A servo rotor needs a place where metal can be taken off to balance it, and something to keep its laminated core from creeping along the shaft. One part does both.
- Shaft seat: 14.015 mm, ground, with 3 mm free behind the core.
- Core: 24.5 mm across, 40 mm long, pushed against a collar at its other end.
- Magnets stand round the core, out to 29.5 mm; their end field shouldn't be short-circuited.
- The finished rotor is inserted through a 31 mm stator bore.
- Speed 6,000 rpm.
- 3,000 pieces a year.

Brass answers two of the points at once: it is non-magnetic, so it doesn't bridge the magnets' ends, and it is heavy, so a small hole corrects a lot. A hole 2 mm wide and 2 mm deep at 10 mm radius takes off 0.05 g, which is 0.5 g mm.

The ring is 24 mm across, just inside the core's edge and clear of the magnets, and fills the 3 mm of seat.

Its bore is 13.99 mm, so it is 0.025 mm tight on the shaft. That is about 65 MPa over the 2.4 mm between its chamfers. With a friction of 0.12 it resists some 0.8 kN before it slides, and needs no nut or thread.

It is turned and bored in one chucking, so the outside runs true to the bore, then parted off and faced on the back. Chamfers of 0.3 mm on all edges let it start straight from either side.

CAD program (CadQuery, mm):

```python
"""Balance ring."""

import cadquery as cq

BALANCE_D = 24
BALANCE_T = 3
BALANCE_BORE = 13.99

result = (
    cq.Workplane("XY")
    .circle(BALANCE_D / 2)
    .circle(BALANCE_BORE / 2)
    .extrude(BALANCE_T)
    .edges("%CIRCLE")
    .chamfer(0.3)
)
```
